Body of a six-rotor spraying drone, 1,000 a year. It houses 44 V electrics and gets splashed. Datum: centre, at arm-axis height; x right as seen from the front, y aft, z up; mm.

Arms: six 25 mm tubes from radius 201.5, every 60° from +x, each lifting 82 N at radius 650. Separate upper clamps reach radius 245; M4 screws at radii 206 and 239, ±19 across, enter a deck at z 15.5–18. A foam gasket 7 mm wide lies round the tank's opening, on frame and deck, and the canopy presses it down. Tubes have 5 mm keying holes at radius 223.

Tank, from above: 150×330 down to z −17, then 132×320, with 7 mm side flutes at y 100.

Underside z −20. M4: legs (±151.5, ±50/±90), posts (±88.5/±130.5, ±75), pump (±32, 196). Boards at z −12: (±90, ±17), (±156, ±28). Lamps: (±30.5/±53.5, −178), leads between. Deck: (±87.5, ±61). Side walls: 178.5 out, ±62, between arms. Sockets: 16 mm (−106, 142), 10 mm (106, 142). Cables: 12 mm (±118, 120), 10 mm (±135, 116).

The frame has to hold six arms, seat a tank and keep liquid out of live parts. One injection moulding in flame-retardant glass-filled nylon does all three without a seam between floor and well.

The floor is 3 mm thick. The well round the tank leaves 2 mm of play on each side and 3 mm at each end. Its wall rises to z 18, level with the deck's top, so the gasket lies flat across both. The gasket closes the 0.3 mm seam between them, and without it a spill would run in under the deck. The tank's shoulder rests on a ledge, and two lugs fit its flutes, so it goes in one way round only.

Each arm lies in a ribbed saddle with a 5 mm peg for its keying hole. Lift gives 82 N × 0.43 m = 35 N m there. Four 8 mm spigots round the screws lock saddle and clamp together in shear, so the screws only pull.

Ribs 2.2 mm thick run from the well toward the legs. Twelve 4 mm drains let out what gets in. All standing features have draft.

The part in build123d (millimetres):

```python
"""Centre frame."""

from functools import cache
from math import cos, radians, sin, tan
from build123d import *

ARM_Z = 392  # arm axes above the ground
ARMS = [60 * k for k in range(6)]  # anticlockwise from the right arm
SIDES = [30 + a for a in ARMS]  # the flats between the arms
DRAFT = 0.7
M3_CLEAR, M4_CLEAR = 3.4, 4.5
PILOT_29 = 2.3  # for thread-forming screws 2.9
FLOOR_Z, FLOOR_T = -20, 3
FLOOR_TOP = FLOOR_Z + FLOOR_T
DECK_Z, DECK_T = 15.5, 2.5
DECK_TOP = DECK_Z + DECK_T
FLOOR_FLAT_R = 188
ROOT_R0, ROOT_R1, ROOT_W, ROOT_CORNER = 200, 245, 50, 6  # saddles that clamp the stub tubes
ROOT_RIB, ROOT_LIP, ROOT_GAP = 4, 1.5, 0.5
CORE_D, CORE_H, CORE_AT = 3, 5, 12.5  # they core the inner rib and the peg's foot from below
ROOT_SCREWS = [(r, s * (ROOT_W / 2 - ROOT_CORNER)) for r in (ROOT_R0 + ROOT_CORNER, ROOT_R1 - ROOT_CORNER) for s in (1, -1)]
SPIGOT_D = 8
SPIGOT_H = 3
SPIGOT_TOP = SPIGOT_H + ROOT_GAP / 2
ROOT_HOLE = 5.1
WELL_PLAY = (2, 3)
WELL_WALL = 3
STAYS, STAY_D, STAY_PILOT = [(x, y) for x in (87.5, -87.5) for y in (61, -61)], 7.5, 14  # they tie the deck to the floor beside the well
DRAINS, FLOOR_DRAIN_D = [(s * x, t * y) for x, y in ((168, 30), (169, 67), (88, 150)) for s in (1, -1) for t in (1, -1)], 4  # between the ribs, and clear of the battery packs that hang below
RIB_T, RIB_H = 2.2, 6
TAIL_W, TAIL_Y = 100, 204  # shelf for the pump bracket
BOARD_DRAFT = 0.6
BOARD_H = DECK_Z - FLOOR_TOP
BOARD_SCREWS = [(178.5, -62), (178.5, 62)]
POST_Y = 75
POST_DX = 21
BATTERY_HOLES, DATA_HOLES = [(118, 120), (-118, 120)], [(135, 116), (-135, 116)]
BATTERY_HOLE_D, DATA_HOLE_D, LAMP_SLOT = 12, 10, (13.5, 7.5, 1.5)  # each passes its lead's lug or plug
M12, M8 = (12, 16, 20, 19, 10, 13, 15, 36), (8, 10, 13, 12, 8, 10, 10, 28)
PUMP_SOCKET_AT = (-106, 142)
METER_SOCKET_AT = (106, 142)
PANEL_PLAY = 0.2
TANK_UPPER, TANK_LOWER = (150, 330, 40), (132, 320, 32)  # width, length, corner radius
WELL, THROAT = ((w + 2 * WELL_PLAY[0], l + 2 * WELL_PLAY[1], r + WELL_PLAY[0]) for w, l, r in (TANK_UPPER, TANK_LOWER))
FLUTE_Y = (100,)
FLUTE_R = 20
FLUTE_DEPTH = 7
FLUTES = [(s * (TANK_LOWER[0] / 2 + FLUTE_R - FLUTE_DEPTH), y) for s in (1, -1) for y in FLUTE_Y]
GASKET_LAND = 0.4
BAY_X = 109.5
LAMP_X = 42
LAMP_Y = -178
LAMP_SCREW_DX = 11.5
TUBE_D = 25
TUBE_BORE = 22
ROOT_KEY_D = 5
KEY_H = 1.4
ROOT_KEY_R = 223.25
LEAN, LEG_Y, SKID_X, SKID_Z = 17, 70, 260, 17
FLANGE_SCREW_Y = 20
LEG_SPAN = (ARM_Z + FLOOR_Z - SKID_Z) / cos(radians(LEAN))  # skid axis to frame
LEG_TOP_X = SKID_X - LEG_SPAN * sin(radians(LEAN))
LEG_SCREWS = [(s * LEG_TOP_X, t * LEG_Y + u * FLANGE_SCREW_Y) for s in (1, -1) for t in (1, -1) for u in (1, -1)]
BRACKET_SCREWS = [(-32, 196), (32, 196)]
PDB_X = 124
PDB_Z = -12
PDB_SCREWS = [(x, y) for x, dy in ((-34, 17), (32, 28)) for y in (dy, -dy)]
BASE = (Align.CENTER, Align.CENTER, Align.MIN)


def polar(r, t, angle):
    """The point r out along a bearing and t to its left."""
    a = radians(angle)
    return r * cos(a) - t * sin(a), r * sin(a) + t * cos(a)


def slope(angle):
    return tan(radians(angle))


def plan(size, grow=0):
    """A rounded rectangle (width, length, radius), grown all round."""
    with BuildSketch() as outline:
        RectangleRounded(size[0] + 2 * grow, size[1] + 2 * grow, size[2] + grow)
    return outline.sketch


def at_height(sketch, z):
    return sketch.moved(Pos(0, 0, z))


def pin(d, height, draft=DRAFT, mode=Mode.ADD):
    """A drafted boss or cored hole, d across at its foot."""
    return Cone(d / 2, d / 2 - height * slope(draft), height, align=BASE, mode=mode)


def star(flat_r):
    """Outline of floor and deck: a hexagon with a lobe under each arm."""
    with BuildSketch() as outline:
        RegularPolygon(flat_r, 6, major_radius=False)
        with PolarLocations((ROOT_R0 + ROOT_R1) / 2 - 10, 6):
            RectangleRounded(ROOT_R1 - ROOT_R0 + 22, ROOT_W + 2, ROOT_CORNER + 1)
        fillet([v for v in outline.vertices() if flat_r < Vector(v).length < ROOT_R0 + 10], 4)
    return outline.sketch


ALL_ROOT_SCREWS = [polar(r, t, a) for a in ARMS for r, t in ROOT_SCREWS]
CORES = [polar(r, t, a) for a in ARMS for r, t in ((ROOT_KEY_R, 0), *[(ROOT_R0 + (ROOT_RIB + ROOT_LIP) / 2, s * CORE_AT) for s in (1, -1)])]
ALL_BOARD_SCREWS = [polar(r, t, a) for a in SIDES for r, t in BOARD_SCREWS]
POSTS = [(s * BAY_X + dx, y) for s in (1, -1) for dx in (POST_DX, -POST_DX) for y in (POST_Y, -POST_Y)]
ALL_PDB_SCREWS = [polar(PDB_X + x, y, a) for a in (0, 180) for x, y in PDB_SCREWS]
LAMP_SCREWS = [(s * LAMP_X + dx, LAMP_Y) for s in (1, -1) for dx in (LAMP_SCREW_DX, -LAMP_SCREW_DX)]


@cache
def saddle(height):
    """Half of an arm clamp, standing on z = 0: four corner bosses, three ribs that grip the tube, and a peg that keys it."""
    middle, length = (ROOT_R0 + ROOT_R1) / 2, ROOT_R1 - ROOT_R0
    with BuildPart() as half:
        with BuildSketch():
            with Locations((middle, 0)):
                RectangleRounded(length, ROOT_W, ROOT_CORNER)
        extrude(amount=height, taper=DRAFT)
        with BuildSketch(Plane.XY.offset(height)) as pockets:
            with Locations((middle + ROOT_LIP / 2, 0)):
                Rectangle(length - 2 * ROOT_RIB - ROOT_LIP, ROOT_W - 2 * FLOOR_T)
                Rectangle(ROOT_RIB, ROOT_W, mode=Mode.SUBTRACT)
            with Locations(*ROOT_SCREWS):
                Circle(ROOT_CORNER - 0.4, mode=Mode.SUBTRACT)
            with Locations((ROOT_KEY_R, 0)):
                Circle(ROOT_KEY_D / 2 + 0.5, mode=Mode.SUBTRACT)
            fillet(pockets.vertices(), 1)
        extrude(amount=FLOOR_T - height, taper=DRAFT, mode=Mode.SUBTRACT)
        with BuildSketch(Plane.YZ.offset(ROOT_R0 + ROOT_LIP)):
            with Locations((0, height + ROOT_GAP / 2)):
                Circle(TUBE_D / 2)
        extrude(amount=length, mode=Mode.SUBTRACT)
        with Locations((ROOT_R0, 0, height + ROOT_GAP / 2)):
            Cylinder(TUBE_BORE / 2, 4 * ROOT_LIP, rotation=(0, 90, 0), mode=Mode.SUBTRACT)  # the tube stops on this lip
        with Locations((ROOT_KEY_R, 0, height + ROOT_GAP / 2 - TUBE_D / 2 - 1)):
            pin(ROOT_KEY_D, KEY_H + 1, 2)
    return half.part


@cache
def make_frame():
    well_h, saddle_h = DECK_TOP - FLOOR_TOP, -FLOOR_Z - ROOT_GAP / 2
    with BuildPart() as frame:
        with BuildSketch(Plane.XY.offset(FLOOR_Z)):
            add(star(FLOOR_FLAT_R))
            with Locations((0, TAIL_Y - 15)):
                RectangleRounded(TAIL_W, 30, 6)
        extrude(amount=FLOOR_T)
        extrude(at_height(plan(WELL, WELL_WALL), FLOOR_TOP), amount=well_h, taper=DRAFT)
        with BuildSketch(Plane.XY.offset(FLOOR_TOP)):  # ribs from the well to the leg sockets, and short ones at the side arms' saddles
            for s in (1, -1):
                with Locations(*[(s * 122, y) for y in (-61, 61)]):
                    Rectangle(108, RIB_T)
                with Locations(*[(s * 112, y) for y in (-101, 101)]):
                    Rectangle(76, RIB_T)
                with Locations(*[(s * 186, y) for y in (-12, 12)]):
                    Rectangle(32, RIB_T)
        extrude(amount=RIB_H - 2, taper=DRAFT)
        extrude(at_height(plan(WELL, GASKET_LAND), DECK_TOP), amount=-well_h, taper=DRAFT, mode=Mode.SUBTRACT)
        with BuildSketch(Plane.XY.offset(FLOOR_Z)):  # the tank's shoulder rests on this ledge, and on the two lugs that key it
            add(plan(THROAT))
            with Locations(*FLUTES):
                Circle(FLUTE_R - WELL_PLAY[1], mode=Mode.SUBTRACT)
        extrude(amount=FLOOR_T, mode=Mode.SUBTRACT)
        with Locations((0, 0, FLOOR_Z)), PolarLocations(0, 6):
            add(saddle(saddle_h))
        with Locations(*[(x, y, FLOOR_Z) for x, y in CORES]):
            pin(CORE_D, CORE_H, 1, Mode.SUBTRACT)
        with Locations(*[(x, y, FLOOR_Z + saddle_h) for x, y in ALL_ROOT_SCREWS]):
            pin(SPIGOT_D, SPIGOT_TOP + ROOT_GAP / 2)
        with Locations(*[(x, y, FLOOR_Z) for x, y in ALL_ROOT_SCREWS]):
            pin(ROOT_HOLE, SPIGOT_TOP - FLOOR_Z, mode=Mode.SUBTRACT)
        with Locations(*[(x, y, FLOOR_TOP) for x, y in STAYS]):
            pin(STAY_D, BOARD_H)
            with Locations((0, 0, -FLOOR_T)):
                pin(4, DECK_Z - STAY_PILOT - FLOOR_Z, mode=Mode.SUBTRACT)
            with Locations(Location((0, 0, BOARD_H), (180, 0, 0))):
                pin(PILOT_29 + 0.15, STAY_PILOT, BOARD_DRAFT, Mode.SUBTRACT)
        with Locations(*[(x, y, FLOOR_TOP) for x, y in ALL_PDB_SCREWS + LAMP_SCREWS]):
            pin(7, PDB_Z - FLOOR_TOP)
        with BuildSketch(Plane.XY.offset(FLOOR_Z)):
            with Locations((LAMP_X, LAMP_Y), (-LAMP_X, LAMP_Y)):
                add(plan(LAMP_SLOT))
        extrude(amount=FLOOR_T, mode=Mode.SUBTRACT)
        for d, places in ((PILOT_29, ALL_PDB_SCREWS + LAMP_SCREWS), (M3_CLEAR, ALL_BOARD_SCREWS), (M4_CLEAR, POSTS + LEG_SCREWS + BRACKET_SCREWS), (FLOOR_DRAIN_D, DRAINS),
                          (BATTERY_HOLE_D, BATTERY_HOLES), (DATA_HOLE_D, DATA_HOLES), (M12[1] + PANEL_PLAY, [PUMP_SOCKET_AT]), (M8[1] + PANEL_PLAY, [METER_SOCKET_AT])):
            with Locations(*[(x, y, FLOOR_Z) for x, y in places]):
                Cylinder(d / 2, PDB_Z - FLOOR_Z if d == PILOT_29 else FLOOR_T, align=BASE, mode=Mode.SUBTRACT)
    return frame.part


result = make_frame()
```
